A motor needs a permanent plate for its ratings and serial number, readable for as long as the motor runs. The text takes about 70 x 22 mm.

It goes on top of the housing, on a smooth band 36 mm wide and 208 mm long, rounded to 70.5 mm radius about the motor's axis. Motors are mounted tightly side by side, so nothing may stand further than 71 mm from that axis. The wall beneath is only 4.5 mm thick, closed to IP65, and has the stator shrunk in behind it: no holes. The surface can reach 115 °C, with oil mist and wiping. 3,000 a year.

The room above the band is 0.5 mm, and it must hold sheet, paint and adhesive. Aluminium sheet of 0.5 mm would bring the bare metal to 71 mm, and about 0.1 mm of paint and adhesive would then put the face at 71.1 mm, past the limit. So the sheet is 0.3 mm thick: with paint and adhesive the face lies at about 70.9 mm.

With no holes allowed, the plate is stuck on. A flat plate forced round the curve would pull at its long edges for ever, and the adhesive would creep when hot. So it is rolled to the band's 70.5 mm radius and lies there without load. Soft 1050 rolls easily at this thickness.

At 78 x 26 mm it leaves a margin of 2 to 4 mm round the text, and 5 mm of the band stays free on each side, so no edge hangs over a fin. The corners are rounded to 2 mm, since sharp ones lift first when the motor is wiped. It is laser cut, which needs no tool, and painted.

The part in build123d (millimetres):

```python
"""Nameplate. Origin: on the motor's axis; it lies on +Y, curved to the housing."""

from math import degrees
from build123d import *

TUBE_D = 141
NAMEPLATE_L = 78
NAMEPLATE_W = 26
NAMEPLATE_T = 0.3       # leaves 0.2 below the 71 limit for paint and adhesive
NAMEPLATE_R = 2

half_angle = degrees(NAMEPLATE_W / TUBE_D)
with BuildPart() as plate:
    with BuildSketch(Plane.XZ.rotated((0, 0, 90 - half_angle))), Locations((TUBE_D / 2, 0)):
        Rectangle(NAMEPLATE_T, NAMEPLATE_L, align=(Align.MIN, Align.CENTER))
    revolve(axis=Axis.Z, revolution_arc=2 * half_angle)
    fillet(plate.edges().sort_by(SortBy.LENGTH)[:4], NAMEPLATE_R)

result = plate.part
```
